In a magazine rack on a mobile robot, four shelves 6.35 mm thick have to be held off the rack's thin side walls, and 800 of the parts that do so are needed a year. The shelves' undersides lie 0, 183, 366 and 549 mm above the deck, their ends stop 12.7 mm short of a wall of 1.9 mm sheet, and M3 threads at half the thickness of each shelf's edge face matching holes in the wall. One shelf, held at four such places, may see 165 N from a magazine and its hold-down; the rack rides over sills and gets splashed with coolant.

Loose spacers would fill the gap, but sixteen of them per rack are awkward to hold during assembly and do nothing for the thin wall. One bar over all four shelves replaces four spacers and stiffens the sheet.

Square 6061 bar comes at 12.7 mm, exactly the gap, so it is only sawn and drilled. It is 560 mm long and ends just above the top shelf, whose upper face lies at 555.4 mm.

Four holes of 3.4 mm go straight through, at 3.2, 186.2, 369.2 and 552.2 mm: the middle of each shelf's edge. An M3 × 20 screw clamps wall, bar and shelf together and still has 5.4 mm in the shelf's thread.

With 165 N shared by four screws, each carries 41 N, or about 8 MPa in shear.

CAD program (FreeCAD, mm):

```python
"""Upright, lying along x with its middle at x = 0: its lower end, on the deck, is at x = -280. z = 0 is the face against the shelves."""

import FreeCAD as App
import Part
from FreeCAD import Vector

PLATE = 6.35
CLEARANCE = {2.5: 2.9, 3: 3.4, 4: 4.5, 5: 5.5, 6: 6.6, 8: 9}
TIER = 183
TIERS = 4
UPRIGHT = 12.7
UPRIGHT_H = 560

SHELVES_Z = [TIER * k for k in range(TIERS)]


def bar(length, width, thickness, holes):
    """Sawn from flat or square bar that lies along x."""
    blank = Part.makeBox(length, width, thickness, Vector(-length / 2, -width / 2, 0))
    return blank.cut(holes)


holes = [Part.makeCylinder(CLEARANCE[3] / 2, UPRIGHT + 2, Vector(z + PLATE / 2 - UPRIGHT_H / 2, 0, -1)) for z in SHELVES_Z]

result = bar(UPRIGHT_H, UPRIGHT, UPRIGHT, holes)
Part.show(result)
```
